Wires for six motors run up the hollow middle of a robot's first axis, and this part keeps them apart from the gear grease around it. It is fixed to the underside of a reducer's carrier, our datum, which has a 50 mm bore to be sealed and four M4 threads on a 64 mm circle; above, it passes through a spinning shaft of 51.5 mm bore and a gear of 54 mm, and a 50 x 72 x 8 lip seal in the turret runs on it from 131 to 139 mm above the datum, at up to 190°/s in a dusty shop. The wires twist 165° either way and need at least 40 mm of clear bore. Nothing may stand higher than 150 mm, what lies below the carrier must fit a hole of 82 mm, and 300 are needed a year.

A seal lip needs a smooth, round track, and the gap to the spinning shaft leaves little room for a wall. I turn the part from C45 at 49.96 mm outside and 44 mm inside. The 3 mm wall clears the shaft by 0.77 mm all round. The seal's track is ground, because turning marks could carry grease past the lip. Plain C45 is too soft for it: it has about 200 HB, less than 20 HRC, and dust under the lip would wear a groove in it. So I have the track induction hardened to at least 55 HRC, about 1 mm deep, from 129 to 141 mm above the carrier's face. The grinding comes after it, since the heat can warp so thin a wall.

The tube ends 146 mm above the carrier's face, 7 mm past the seal. Its last 3 mm taper by 1 mm on the radius, so the lip slides on without folding.

Below, a flange 76 mm across and 5 mm thick takes the four M4. A groove 47 mm across, just inside the carrier's bore, holds an O-ring of 2 mm cord in 1.5 mm of depth, so grease cannot creep down to the wires. Both mouths of the bore have 1 mm chamfers, since the wires rub there as they twist.

CAD program (build123d, mm):

```python
"""Cable sleeve, drawn upside down: z points down, the carrier's face lies at z = 62 and the tube's upper end at z = -84."""

import math
from dataclasses import dataclass, replace
from build123d import *

UP = (Align.CENTER, Align.CENTER, Align.MIN)
DOWN = (Align.CENTER, Align.CENTER, Align.MAX)
PITCH = {3: 0.5, 4: 0.7, 5: 0.8, 6: 1, 8: 1.25, 10: 1.5, 12: 1.75}  # ISO 261 coarse
CLEARANCE = {3: 3.4, 4: 4.5, 5: 5.5, 6: 6.6, 8: 9, 10: 11, 12: 13.5, 16: 18}  # ISO 273
COUNTERBORE = {3: 6.5, 4: 8, 5: 10, 6: 11, 8: 15, 10: 18, 12: 20}
FIT = 0.04


def polar(r, angle):
    return r * math.cos(math.radians(angle)), r * math.sin(math.radians(angle))


def ring(circle, count, start=0):
    return tuple(polar(circle / 2, start + 360 * k / count) for k in range(count))


def facing_z(z, x=0, y=0, way=1):
    return Plane((x, y, z), x_dir=(1, 0, 0), z_dir=(0, 0, way))


def within(frame, plane):
    return Plane(frame.location * plane.location)


@dataclass(frozen=True)
class Screws:
    """A pattern of screws: the face under their heads, and the grip from there to the tapped piece."""

    seat: Plane
    spots: tuple
    d: int
    length: int
    grip: float
    sunk: float = 0  # depth of the counterbore
    through: float = 0  # wall that the thread runs right through
    fine: float = 0  # pitch, if not coarse
    wide: float = 0  # clearance hole, if not of the medium series

    @property
    def clearance(self):
        return self.wide or CLEARANCE[self.d]

    @property
    def pitch(self):
        return self.fine or PITCH[self.d]

    @property
    def thread_depth(self):
        return self.through + 2.5 * self.pitch if self.through else math.ceil(self.length - self.grip + 2 * self.pitch)

    @property
    def drill_depth(self):
        return math.ceil(self.thread_depth + 2 * self.pitch)

    def on(self, frame):
        return replace(self, seat=within(frame, self.seat))

    def over_washer(self):
        thick = CARRIER_WASHERS[self.d][2]
        return replace(self, seat=self.seat.offset(thick), grip=self.grip + thick)

    def places(self, below=0):
        return [self.seat.location * Pos(x, y, -below) for x, y in self.spots]

    def clear(self):
        with Locations(*self.places()):
            Cylinder(self.clearance / 2, self.grip, align=DOWN, mode=Mode.SUBTRACT)
            if self.sunk:
                Cylinder(COUNTERBORE[self.d] / 2, self.sunk, align=UP, mode=Mode.SUBTRACT)

    def tap(self):
        with Locations(*self.places(self.grip)):
            Cylinder(self.d / 2, self.drill_depth, align=DOWN, mode=Mode.SUBTRACT)

    def threads(self):
        ends = zip(self.places(self.grip), self.places(self.grip + (self.through or self.thread_depth)))
        return [{"male": False, "d": self.d, "pitch": self.pitch, "from": point(a), "to": point(b)} for a, b in ends]


@dataclass(frozen=True)
class Reducer:
    """A closed reducer with its own output bearing and lip seal."""

    outside: int
    flange: int
    pilot: int
    depth: float  # of the pilot, below the seat
    nose: int  # the case above the flange
    output: int
    face: int  # the output's, above the seat
    bore: float
    ratio: float


def point(frame, x=0, y=0, z=0):
    return [round(v, 3) for v in (frame * Pos(x, y, z)).position]


REDUCER_1 = Reducer(222, 54, 182, 10, 182, 160, 62, 50, 32.54)
CORD_ROOM = 5.4
SLEEVE_TOP = 84
SEAL = (50, 72, 8)
SLEEVE_BORE = 44
SLEEVE_FLANGE = (76, 5)
SLEEVE_RING, SLEEVE_GROOVE, CABLE_EDGE = 47, (52, 52 + CORD_ROOM / 2), 1  # its O-ring seals in the carrier
SLEEVE_SCREWS = Screws(facing_z(REDUCER_1.face + SLEEVE_FLANGE[1]), ring(64, 4, 45), 4, 12, SLEEVE_FLANGE[1])
CARRIER_WASHERS = {10: (10.5, 20, 2), 8: (8.4, 16, 1.6)}  # ISO 7089


def turned(profile, plane=Plane.XY, rounds=()):
    """A profile of (radius, z) revolved about the plane's normal; rounds are (corner's index, radius)."""
    with BuildPart() as body:
        with BuildSketch(within(plane, Plane.XZ)) as half:
            Polygon(*profile, align=None)
            for index, r in rounds:
                fillet(half.vertices().sort_by_distance((*profile[index], 0))[0], r)
        revolve(axis=Axis(plane.origin, plane.z_dir))
    return body.part


def cable_bore(d, top, bottom):
    """The profile of a bore with both mouths chamfered, from the top down."""
    return [(d / 2 + CABLE_EDGE, top), (d / 2, top - CABLE_EDGE), (d / 2, bottom + CABLE_EDGE), (d / 2 + CABLE_EDGE, bottom)]


(flange, thick), seat, outside = SLEEVE_FLANGE, REDUCER_1.face, (SEAL[0] - FIT) / 2
low, high = SLEEVE_GROOVE
# The seal's track, from z = -79 to -67, is induction hardened to at least 55 HRC, about 1 deep, and then ground
with BuildPart() as sleeve:
    add(turned([(outside - 1, -SLEEVE_TOP), (outside, 3 - SLEEVE_TOP), (outside, low), (SLEEVE_RING / 2, low), (SLEEVE_RING / 2, high), (outside, high),
                (outside, seat), (flange / 2, seat), (flange / 2, seat + thick), *cable_bore(SLEEVE_BORE, seat + thick, -SLEEVE_TOP)]))
    SLEEVE_SCREWS.clear()

result = sleeve.part
```
